A pallet robot shows its state by a green light bar on each leg tip. This part spreads the light and fills the opening.

- Opening: round-ended slot, 100.8 × 14.8 mm, through a 6 mm steel wall and a 3 mm outer cover.
- Fixing: two M3 threads through the steel wall, level with the slot's centre and 58 mm either side of it.
- The light should end about 1 mm proud of the cover, so that it is seen from the side.
- It is fitted from inside and must not push out or fall in.
- LED board: behind the wall, parallel to it, at least 5 mm from the part so that the light spreads.
- Room inside the wall, from the slot's centre: 66 mm to one side, 76 mm to the other, 17 mm upward.
- Single LEDs must not show as bright dots.
- Dust, wiping with cleaner, no load beyond a push of the thumb.
- 600 a year.

The light has to look even, so I use green opal acrylic, which scatters the LEDs. At 600 a year a mould is hard to justify, and the shape is simple to mill from 15 mm sheet.

The front is a round-ended bar of 100 × 14 mm, which leaves 0.4 mm all round in the slot. It rises 10 mm from its flange: 9 mm through wall and cover, and 1 mm proud. A 0.5 mm chamfer takes the sharp edge off.

Behind the wall a flange of 130 × 20 mm, 4 mm thick, stops it from being pushed out. It reaches 65 mm from the centre, inside the 66 mm available. Two 3.4 mm holes, 58 mm either side of the centre, take M3 screws. The same screws can hold the LED board on spacers.

CAD program (OpenSCAD, mm):

```openscad
// Signal lens. The origin is the slot's centre on the wall's inner face; +Z points out through the wall, and +Y up.

$fn = 96;

SIGNAL = [100, 14];
LENS_RISE = 10;
LENS_FLANGE = 4;
LENS_EAR = 15;
LENS_SCREW = 8;
CLEAR_3 = 3.4;
FLANGE_RADIUS = 3;
CHAMFER = 0.5;
eps = 0.01;

function lens_screws(size) = [for (e = [1, -1]) [e * (size[0] / 2 + LENS_SCREW), 0]];

// Round holes in the sketch.
module holes(d, points) {
    for (p = points)
        translate(p) circle(d = d);
}

module rounded_rectangle(size, r) {
    offset(r = r) square([size[0] - 2 * r, size[1] - 2 * r], center = true);
}

module flange(size) {
    translate([0, 0, -LENS_FLANGE])
        linear_extrude(LENS_FLANGE)
            difference() {
                rounded_rectangle([size[0] + 2 * LENS_EAR, size[1] + 6], FLANGE_RADIUS);
                holes(CLEAR_3, lens_screws(size));
            }
}

// Slot-shaped window with a chamfered front edge, sunk into the flange by eps.
module window(size) {
    r = size[1] / 2;
    hull()
        for (e = [1, -1])
            translate([e * (size[0] / 2 - r), 0, 0]) {
                translate([0, 0, -eps])
                    cylinder(r = r, h = LENS_RISE - CHAMFER + eps);
                translate([0, 0, LENS_RISE - CHAMFER])
                    cylinder(r1 = r, r2 = r - CHAMFER, h = CHAMFER);
            }
}

union() {
    flange(SIGNAL);
    window(SIGNAL);
}
```
